Twelve M3 screws hold a rover's metal floor plate from below, through the floor of its plastic box. The plastic creeps, so it must not be clamped by them, yet each hole has to stay watertight in puddles.

Take z = 0 at the plate's underside and count downward. The plate has a 3.4 mm hole. The plastic floor fills z 0 to 2 and has a 6.5 mm hole. Below it goes a foam ring, 11 mm outside, 5.4 inside and 3 thick, which wants to be squeezed by a third. Last comes a bonded seal, 7.5 mm across, under the screw's head.

Design the piece that takes the screw's pull, up to 1.7 kN when tightened to 1 N m, and presses the foam. 1,200 a year.

The pull has to run from screw head to plate in metal, so I make a flanged sleeve of 6061 aluminium. It is turned, drilled and parted off the bar in one chucking, which keeps 1,200 a year cheap.

The body is 6 mm across. It passes the 6.5 mm hole without touching, and the foam's 5.4 mm bore grips it. Its length is 4 mm: 2 for the floor and 2 for the foam, which is squeezed from 3 mm by a third. The squeeze is set by this length and not by the fitter's hand.

The flange is 11 mm across, like the foam, and 0.8 thick. It gives the bonded seal a flat metal seat.

With a 3.4 mm bore and a 0.3 chamfer, the end bears on 13.8 mm2. 1700 N makes 123 MPa there, which aluminium stands.

CAD program (FreeCAD, mm):

```python
"""Floor sleeve. Passes the tote's floor and seats on the floor plate, at z = 0."""

import FreeCAD as App
import Part
from FreeCAD import Vector

M3_CLEAR = 3.4
SLEEVE_D = 6
FLOOR_SLEEVE_L = 4
FLOOR_FLANGE_D = 11
FLOOR_FLANGE = 0.8
SPACER_EDGE = 0.3


def rod(d, z0, z1):
    return Part.makeCylinder(d / 2, z1 - z0, Vector(0, 0, z0))


def level(shape, z):
    """The edges that lie at one height."""
    return [e for e in shape.Edges if abs(e.BoundBox.ZMin - z) + abs(e.BoundBox.ZMax - z) < 1e-3]


sleeve = rod(SLEEVE_D, 0, FLOOR_SLEEVE_L)
sleeve = sleeve.makeChamfer(SPACER_EDGE, level(sleeve, 0))
sleeve = sleeve.fuse(rod(FLOOR_FLANGE_D, FLOOR_SLEEVE_L, FLOOR_SLEEVE_L + FLOOR_FLANGE))
sleeve = sleeve.cut(rod(M3_CLEAR, 0, FLOOR_SLEEVE_L + FLOOR_FLANGE))

result = sleeve.removeSplitter()
Part.show(result)
```
